Each stator tooth of a servo motor is wound with 50 turns of 0.8 mm wire. A part on each end of the tooth must insulate and guide the wire. Datum: motor axis, tooth along x, z = 0 on the end of the steel, z outward.

- Steel: for the first 3.16 mm the tooth is 4.3 wide, and the slot floor is at x = 34.15. Beyond that it is 6 wide, with the floor at 33.3, and the part must lie flush with it. The slot starts at x = 22.2.
- At the rear end only, two pegs, 1.6 across and 0.18 high, stand on the steel at x = 26 and 34.4.
- Coil builds up 4.3 mm, but only 2.5 at the slot's inner end.
- A 0.2 mm film lines each slot and lies over the part where it is flush. Except along the tooth, it stands 3.5 mm out past the steel.
- At the rear end, two 1 mm pins at radius 34.6, ±4.2° from the tooth, take the wire ends.
- A circuit board rests on the rear part at z = 6.
- Stay outside radius 21.2 and inside 37, within ±15°. At the rear end, a 6 mm wide key in the housing, centred between two of the teeth, reaches in to radius 35.5.
- Winding up to 130 °C; 1.2 million a year.

One shape serves both ends of every tooth, which makes 1.2 million a year from one mould design. PBT-GF30 V0 insulates, stays stiff in the hot winding and fills thin walls.

Two skirts, 0.8 thick and 2.9 long, slip into the 0.85 mm steps in the steel and finish flush. A 1 mm saddle covers the tooth's end, with its edges rounded at 0.9 so that the first layer of wire isn't bent over a corner.

The inner flange is 4 mm high and holds the coil back from the rotor. The outer one is 6 mm high, clears the 4.3 mm coil on its saddle and carries the board. Behind it a pad has two holes of 0.9 mm, a press fit for the pins, and 1.8 mm slots lead the wire ends to them. Shallow pits clear the pegs, so the saddle sits flat on the steel.

The part in CadQuery (millimetres):

```python
"""Coil former. Origin on the axis, in the end face of the stack. Its two skirts reach into the slots, under the ends of the liners."""

import math
import cadquery as cq

SHEET = 0.35
TOOTH_W = 6
SHOE_BACK = 22.2
YOKE_FACE = 33.3
INTERLOCK_D = 1.6
STATOR_INTERLOCKS = [(26, 0), (34.4, 0)]
SKIRT_T = 0.8
SKIRT_L = 2.9
SADDLE_T = 1
INNER_FLANGE, OUTER_FLANGE, FLANGE_T = (10.8, 4), (16.8, 6), 0.8  # width, height
PAD_W, PAD_BACK, PAD_H = 8.6, 35.8, 3.4
TERMINAL_D = 1
TERMINAL_R = 34.6
TERMINAL_SPREAD = 4.2
TERMINAL_SUNK = 2.4
TERMINAL_FIT = 0.1                  # the pin's knurled foot cuts its own seat
TAIL_SLOT = 1.8
MOULD_DRAFT = 0.6
BASE = (True, True, False)


def polar(radius, angle):
    return radius * math.cos(math.radians(angle)), radius * math.sin(math.radians(angle))


def level(z):
    return cq.Workplane("XY", origin=(0, 0, z))


TERMINALS = [polar(TERMINAL_R, side * TERMINAL_SPREAD) for side in (-1, 1)]
SLOT_IN, SLOT_OUT, SLOT_SIDE = SHOE_BACK, YOKE_FACE, TOOTH_W / 2


def former_pits():
    """Room for the pegs of the stack's last sheet."""
    return level(0).pushPoints(STATOR_INTERLOCKS).circle(INTERLOCK_D / 2 + 0.1).extrude(SHEET / 2 + 0.05)


(inner_w, inner_h), (outer_w, outer_h) = INNER_FLANGE, OUTER_FLANGE
skirt = [(SLOT_IN - SKIRT_T, SLOT_SIDE - SKIRT_T), (SLOT_OUT + SKIRT_T, SLOT_SIDE - SKIRT_T), (SLOT_OUT + SKIRT_T, outer_w / 2), (SLOT_OUT, outer_w / 2),
         (SLOT_OUT, SLOT_SIDE), (SLOT_IN, SLOT_SIDE), (SLOT_IN, inner_w / 2), (SLOT_IN - SKIRT_T, inner_w / 2)]

# the saddle over the tooth's end, between two flanges
former = (
    cq.Workplane("XY", origin=((SLOT_IN + SLOT_OUT) / 2, 0, 0))
    .box(SLOT_OUT - SLOT_IN + 2 * SKIRT_T, 2 * SLOT_SIDE, SADDLE_T, centered=BASE)
    .edges("|X and >Z")
    .fillet(0.9)
)
for front, back, width, height in ((SLOT_IN - FLANGE_T, SLOT_IN, inner_w, inner_h), (SLOT_OUT, SLOT_OUT + FLANGE_T, outer_w, outer_h),
                                   (SLOT_OUT + FLANGE_T / 2, PAD_BACK, PAD_W, PAD_H)):
    former = former.union(
        level(0).center((front + back) / 2, 0).rect(back - front, width).extrude(height, taper=MOULD_DRAFT)
    )
for side in (skirt, [(x, -y) for x, y in skirt[::-1]]):
    former = former.union(level(0).polyline(side).close().extrude(-SKIRT_L))
former = former.cut(former_pits())

# holes for two terminal pins, and slots that lead the wire to them
former = former.cut(
    level(PAD_H).pushPoints(TERMINALS).circle((TERMINAL_D - TERMINAL_FIT) / 2).extrude(-TERMINAL_SUNK)
)
former = former.cut(
    level(PAD_H)
    .pushPoints([(SLOT_OUT + FLANGE_T / 2, y) for _, y in TERMINALS])
    .box(2 * FLANGE_T, TAIL_SLOT, outer_h, centered=BASE)
)

result = former
```
